Background: a strain wave reducer needs its rigid, internally toothed ring, which stands still in the joint's housing.

Requirements, with z = 0 at the face that lies on the bearing's inner ring and z forward:
- Sit in the inner ring's 68 mm bore, 2.8 deep. An O-ring of 1 mm cord lies in that bore's front corner and is squeezed by this part.
- Let sixteen M4 host bolts through on a 77 mm circle, and four M3 x 10 screws midway between bolts, 90 degrees apart. No head may stand above the front face.
- Carry the host's 85 mm h6 pilot.
- Mesh with a flexible spline of 240 teeth, module 0.2625, 63.44 mm over its tips when round. Its teeth reach from z = -1.8 to 9.7. They move out and in by 0.20 at the rear, 0.27 at z = 5 and 0.32 at the front. From z = 5 forward their form sinks toward the axis, by 0.07 at the front end.
- Hold 304 Nm momentary.
- End within z = 12.

Two teeth more than the flexible spline makes 242, with tips on 63.085 mm. The mating teeth then engage 0.45 deep at the long axis and clear by 0.09 at the short one.

I cast the ring in ductile iron. It cuts cleanly at this fine module, and its graphite helps it run against steel. It is turned and drilled, the teeth are gear-shaped, and faces and pilots are ground. The shaper guides its cutter outward along the stroke behind z = 5, where the teeth fall back; a broach could only cut them straight.

The mating teeth reach behind the seating face, so my teeth run on through a spigot 2.5 long. At 67.98 mm it centres in the bore and leaves about 1.9 of iron behind the tooth roots, less at its chamfered end. Behind z = 5 the tooth form falls back, by 0.07 at the rear end, to follow the cone of the bent barrel. A 0.7 chamfer there helps the teeth find each other. The flange is 10 thick, and counterbores 3.7 deep sink the 3 mm screw heads.

CAD program (CadQuery, mm):

```python
"""Circular spline. Rigid ring with inner teeth through flange and spigot. z = 0 is the face that lies on the inner ring."""

from math import cos, pi, radians, sin, tan
import cadquery as cq

INNER_PCD, INNER_HOLES = 77, 16
BOLT_HOLE = 4.5                 # ISO 273 medium, for the host's M4 bolts
EDGE = 0.5
BREAK = 0.2
SCREWS = 4
SCREW_HOLE = 3.4
HEAD_H = 3
FLEX_TEETH, CIRCULAR_TEETH = 240, 242
PITCH_D = 63                    # of the flexspline
MODULE = PITCH_D / FLEX_TEETH
ADDENDUM, DEDENDUM, FLANK_ANGLE = 0.22, 0.28, 12
CIRCULAR_TIP_D = MODULE * CIRCULAR_TEETH - 2 * ADDENDUM
TOPPING = 0.05                  # the tools cut the tips too, and take so much off the blanks
REAR_RELIEF = 0.07
CIRCULAR_LEAD = 0.7
FLANGE_T = 3.3
PILOT_H = 0.8
DIAPHRAGM_Z = FLANGE_T + PILOT_H  # its front face
CIRCULAR_D, CIRCULAR_T = 85, 10  # pilot h6
SPIGOT_D, SPIGOT_H = 68, 2.5
COUNTERBORE_D, COUNTERBORE_H = 6, 3.7
INNER_H = 19.2
INNER_GAP = 0.7
SEAT_PLAY = 0.02
CAM_W = 7
CAM_SUNK = 1.5
FLEX_Z = HEAD_H
INNER_Z = FLEX_Z + DIAPHRAGM_Z + INNER_GAP
CIRCULAR_Z = INNER_Z + INNER_H
TOP_Z = CIRCULAR_Z + CIRCULAR_T
BALL_Z = TOP_Z - CAM_SUNK - CAM_W / 2
CIRCULAR_LINE = [(CIRCULAR_T, 0), (BALL_Z - CIRCULAR_Z, 0), (-SPIGOT_H, REAR_RELIEF)]
INNER_TURN = 20
CAM_TURN = 63
INNER_FIRST = 180 / INNER_HOLES


def through_hole(d, length, rear, front):
    """The room of a hole from z = 0 to length, with a chamfer at each mouth."""
    return (
        cq.Workplane("XZ")
        .polyline([(0, 0), (d / 2 + rear, 0), (d / 2, rear), (d / 2, length - front), (d / 2 + front, length), (0, length)])
        .close()
        .revolve(360, (0, 0, 0), (0, 1, 0))
        .val()
    )


def polar(r, angle):
    return r * cos(angle), r * sin(angle)


def tooth_arcs(teeth, outward, inward, turn, shift, points):
    """The arcs of a toothed outline, each as so many points: by turns one outside and one inside the pitch circle, the first at turn degrees."""
    pitch_r, flank, arcs = MODULE * teeth / 2, radians(FLANK_ANGLE), []
    for k in range(2 * teeth):
        way, height = (-1, inward) if k % 2 else (1, outward)
        radius = (pi * MODULE / 4 - height * tan(flank)) / (1 / cos(flank) - tan(flank))
        around = [polar(radius, (pi / 2 - flank) * (2 * n / (points - 1) - 1)) for n in range(points)]
        arcs.append([polar(pitch_r + shift + way * (height - radius + u), radians(turn) + k * pi / teeth + v / pitch_r) for u, v in around])
    return arcs


def circular_arcs(shift=0, points=3):
    """The circular spline's toothed bore, with a space on the flexspline's tooth at each end of the cam's long axis."""
    return tooth_arcs(CIRCULAR_TEETH, DEDENDUM, ADDENDUM, CAM_TURN - INNER_TURN, shift, points)


def toothed(arcs):
    """The wire of these arcs and the straight flanks between them."""
    arcs = [[cq.Vector(x, y, 0) for x, y in arc] for arc in arcs]
    edges = []
    for arc, after in zip(arcs, arcs[1:] + arcs[:1]):
        edges += [cq.Edge.makeThreePointArc(*arc), cq.Edge.makeLine(arc[-1], after[0])]
    return cq.Wire.assembleEdges(edges)


rim, spigot, bore = CIRCULAR_D / 2, (SPIGOT_D - SEAT_PLAY) / 2, CIRCULAR_TIP_D / 2 - TOPPING
section = [
    (bore + CIRCULAR_LEAD, -SPIGOT_H),
    (spigot - EDGE, -SPIGOT_H),
    (spigot, -SPIGOT_H + EDGE),
    (spigot, 0),
    (rim - EDGE, 0),
    (rim, EDGE),
    (rim, CIRCULAR_T - EDGE),
    (rim - EDGE, CIRCULAR_T),
    (bore, CIRCULAR_T),
    (bore, -SPIGOT_H + CIRCULAR_LEAD),
]
bolt_hole = through_hole(BOLT_HOLE, CIRCULAR_T, BREAK, BREAK)
bolt_holes = (
    cq.Workplane("XY")
    .polarArray(INNER_PCD / 2, INNER_FIRST, 360, INNER_HOLES)
    .eachpoint(lambda loc: bolt_hole.moved(loc))
)
teeth = cq.Solid.makeLoft(
    [toothed(circular_arcs(shift)).moved(cq.Location(cq.Vector(0, 0, z))) for z, shift in CIRCULAR_LINE], True
)

result = (
    cq.Workplane("XZ")
    .polyline(section)
    .close()
    .revolve(360, (0, 0, 0), (0, 1, 0))
    .cut(bolt_holes)
    .faces(">Z")
    .workplane(origin=(0, 0, CIRCULAR_T))
    .polarArray(INNER_PCD / 2, 0, 360, SCREWS)
    .cboreHole(SCREW_HOLE, COUNTERBORE_D, COUNTERBORE_H)
    .cut(cq.Workplane(obj=teeth))
)
```
